- A small grip on the frame of a sliding glass door, to move it sideways with one finger. It takes up to 20 N.
- 60,000 a year, in a wet room.
- Datum: the frame's flat face and the axis of one screw, 20 mm from the frame's outer edge. The frame member is 36 mm wide.
- Screw: M5 or smaller, its head up to 11.6 mm across and 3.1 mm high. An M5 clamps with up to 800 N; smaller ones are tightened less.
- A label, 14 x 18 mm, hides the screw and needs a flat to stick on.
- When the door shuts, a wall channel covers the frame's outer 4.5 mm, and up to 5 mm more in a slam. The pull must stay out of it.
- The other panel's edge comes as near as 55 mm from the frame's outer edge. At least 20 mm must stay free beside the pull for a finger.

The width comes from the neighbours. A pull 20 mm wide, centred on the screw, begins 10 mm from the frame's edge, just clear of the wall channel in a slam. It ends at 30 mm, which leaves 25 mm for the finger.

It is a cup, 24 mm high and 12 mm thick, moulded in clear acrylic with drafted 2 mm walls. The fingertip pushes against the wall of a dish 5.7 mm deep.

The dish's floor is flat, for the label. Under it a 13 mm bore takes the screw's head, with 3.3 mm of depth for its 3.1 mm, so the label lies flat over it.

The head bears on a floor 3 mm thick. Acrylic cracks under high lasting stress, so I check this seat: 800 N over the ring between the 11.6 mm head and the 5.5 mm hole, 82 mm², is about 10 MPa. Small radii ease the corners of dish and bore.

CAD program (FreeCAD, mm):

```python
"""Finger pull."""

import math

import FreeCAD as App
import Part
from FreeCAD import Vector

DRAFT = 1
ROOT_R = 0.8
BAR_HOLE = 5.5
PULL_W, PULL_H, PULL_T, PULL_R, PULL_WALL = 20, 24, 12, 4, 2  # clear finger cups
PULL_FLOOR, DISH_Z, PULL_BORE = 3, 6.3, 13  # a truss head lies under the dish, and spares the acrylic

SLOPE = math.tan(math.radians(DRAFT))


def drafted_block(w, h, r, t):
    """Rounded w x h block on the XY plane, narrowing by DRAFT up to height t."""
    inset = t * SLOPE
    x, y = w / 2 - r, h / 2 - r
    across = Part.makePolygon([
        Vector(-w / 2, y, 0),
        Vector(w / 2, y, 0),
        Vector(w / 2 - inset, y, t),
        Vector(-w / 2 + inset, y, t),
        Vector(-w / 2, y, 0),
    ])
    along = Part.makePolygon([
        Vector(-x, -h / 2, 0),
        Vector(-x, h / 2, 0),
        Vector(-x, h / 2 - inset, t),
        Vector(-x, -h / 2 + inset, t),
        Vector(-x, -h / 2, 0),
    ])
    parts = [Part.Face(along).extrude(Vector(2 * x, 0, 0))]
    for cx, cy, angle in ((x, y, 0), (-x, y, 90), (-x, -y, 180), (x, -y, 270)):
        centre = Vector(cx, cy, 0)
        corner = Part.makeCone(r, r - inset, t, centre, Vector(0, 0, 1), 90)
        parts.append(corner.rotated(centre, Vector(0, 0, 1), angle))
    return Part.Face(across).extrude(Vector(0, -2 * y, 0)).multiFuse(parts).removeSplitter()


pull = drafted_block(PULL_W, PULL_H, PULL_R, PULL_T)

# dish
dish = drafted_block(
    PULL_W - 2 * PULL_WALL, PULL_H - 2 * PULL_WALL, PULL_R - PULL_WALL, PULL_T - DISH_Z
)
dish = dish.rotated(Vector(0, 0, 0), Vector(1, 0, 0), 180).translated(Vector(0, 0, PULL_T))
pull = pull.cut(dish)

# rim and dish floor
edges = [e for e in pull.Edges if round(e.CenterOfMass.z, 3) in (DISH_Z, PULL_T)]
pull = pull.makeFillet(ROOT_R, edges)

bore_depth = DISH_Z - PULL_FLOOR
bore = Part.makeCone(
    PULL_BORE / 2 - bore_depth * SLOPE, PULL_BORE / 2, bore_depth, Vector(0, 0, PULL_FLOOR)
)
pull = pull.cut(bore)
edges = [e for e in pull.Edges if round(e.CenterOfMass.z, 3) == PULL_FLOOR]
pull = pull.makeFillet(ROOT_R / 2, edges)

pull = pull.cut(Part.makeCylinder(BAR_HOLE / 2, PULL_T))

result = pull
Part.show(result)
```
